This carrier holds an encoder's circuit board over its turning disc, in the rear of a motor. The chip on the board must run 1.5 mm from the disc and may lie at most 0.5 mm off centre, other errors included.

Heights in mm from the seat in the end shield, rearwards:

- Seat: recess 44 across, M2 threads at radius 18.6, at 90°, 210° and 330°.
- Over the same seat lies a plate, 40.4 across, from 0.2 up to 1.4, with notches 5.8 across round those threads. Its screw heads, 5 across, reach 4.1 at radius 17.6, at 30°, 150° and 270°.
- Disc: 26 across, rear face at 4.6.
- Board: 43 across, 1.2 thick, chip 0.9 high on the disc's side. Holes 1.6 at (±19.4, 0) and 2.2 over the threads.
- A cover surrounds it, 44.6 inside at the board.

About 100 °C. 100,000 a year.

Disc, gap and chip put the board's face at 4.6 + 1.5 + 0.9 = 7.0 mm, so that is the body's height. I mould it in PBT with 30 % glass, which stays stiff at 100 °C and gives pins and posts in one shot.

A ring with a 1.5 mm wall, 43.8 mm across, centres itself in the recess with 0.1 mm of play a side. Inside, it clears the plate by 0.2 mm. Three 5.2 mm posts pass the plate's notches and stand on the seat. M2 screws go through board and posts into the shield, so one set of screws holds both.

Two 1.5 mm pins locate the board with 0.05 mm of play a side. Together that uses 0.15 mm of the 0.5 mm allowed. The pins' bosses would foul the plate, so they start at 1.6 mm. The mould parts there, with 1 degree of draft on the board's side.

The part in CadQuery (millimetres):

```python
"""Encoder body. The seat is at z = -76.8; rearwards, towards the board, is -Z."""

import cadquery as cq
from math import cos, radians, sin, tan

MOULD_DRAFT = 1
LEAD_IN = 0.4
M2_CLEAR = 2.4
REAR_BEARING_BACK = -77
NIP = 0.2
ENCODER_SEAT, ENCODER_SEAT_D = REAR_BEARING_BACK + NIP, 44
BODY_WALL, BODY_PLAY, BODY_STEP, POST_D, POST_PCR = 1.5, 0.2, -78.4, 5.2, 18.6
BOARD_PINS = [(-19.4, 0), (19.4, 0)]
BOARD_PIN_D = 1.5
BOARD_PIN_BOSS = 3.6
BOARD_FRONT = -83.8
BOARD_T = 1.2


def polar(r, degrees):
    return r * cos(radians(degrees)), r * sin(radians(degrees))


def spaced(r, count, start=0):
    return [polar(r, start + 360 * i / count) for i in range(count)]


BOARD_SCREWS = spaced(POST_PCR, 3, 90)

outside = ENCODER_SEAT_D - BODY_PLAY
inside = outside - 2 * BODY_WALL
draft = (BODY_STEP - BOARD_FRONT) * tan(radians(MOULD_DRAFT))

# Ring: straight above the step, drafted on both sides below it
ring = (
    cq.Workplane("XZ")
    .polyline(
        [
            (inside / 2, ENCODER_SEAT),
            (outside / 2, ENCODER_SEAT),
            (outside / 2, BODY_STEP),
            (outside / 2 - draft, BOARD_FRONT),
            (inside / 2 + draft, BOARD_FRONT),
            (inside / 2, BODY_STEP),
        ]
    )
    .close()
    .revolve(360, (0, 0, 0), (0, 1, 0))
)

upper_posts = (
    cq.Workplane("XY", origin=(0, 0, BODY_STEP))
    .pushPoints(BOARD_SCREWS)
    .circle(POST_D / 2)
    .extrude(ENCODER_SEAT - BODY_STEP)
)
lower_posts = (
    cq.Workplane("XY", origin=(0, 0, BODY_STEP))
    .pushPoints(BOARD_SCREWS)
    .circle(POST_D / 2)
    .extrude(BOARD_FRONT - BODY_STEP, taper=MOULD_DRAFT)
)
bosses = (
    cq.Workplane("XY", origin=(0, 0, BODY_STEP))
    .pushPoints(BOARD_PINS)
    .circle(BOARD_PIN_BOSS / 2)
    .extrude(BOARD_FRONT - BODY_STEP, taper=MOULD_DRAFT)
)
pins = (
    cq.Workplane("XY", origin=(0, 0, BOARD_FRONT))
    .pushPoints(BOARD_PINS)
    .circle(BOARD_PIN_D / 2)
    .extrude(-(BOARD_T + LEAD_IN))
    .faces("<Z")
    .edges()
    .chamfer(0.3)
)
screw_holes = (
    cq.Workplane("XY", origin=(0, 0, ENCODER_SEAT))
    .pushPoints(BOARD_SCREWS)
    .circle(M2_CLEAR / 2)
    .extrude(BOARD_FRONT - ENCODER_SEAT)
)

result = (
    ring.union(upper_posts)
    .union(lower_posts)
    .union(bosses)
    .union(pins)
    .cut(screw_holes)
)
```
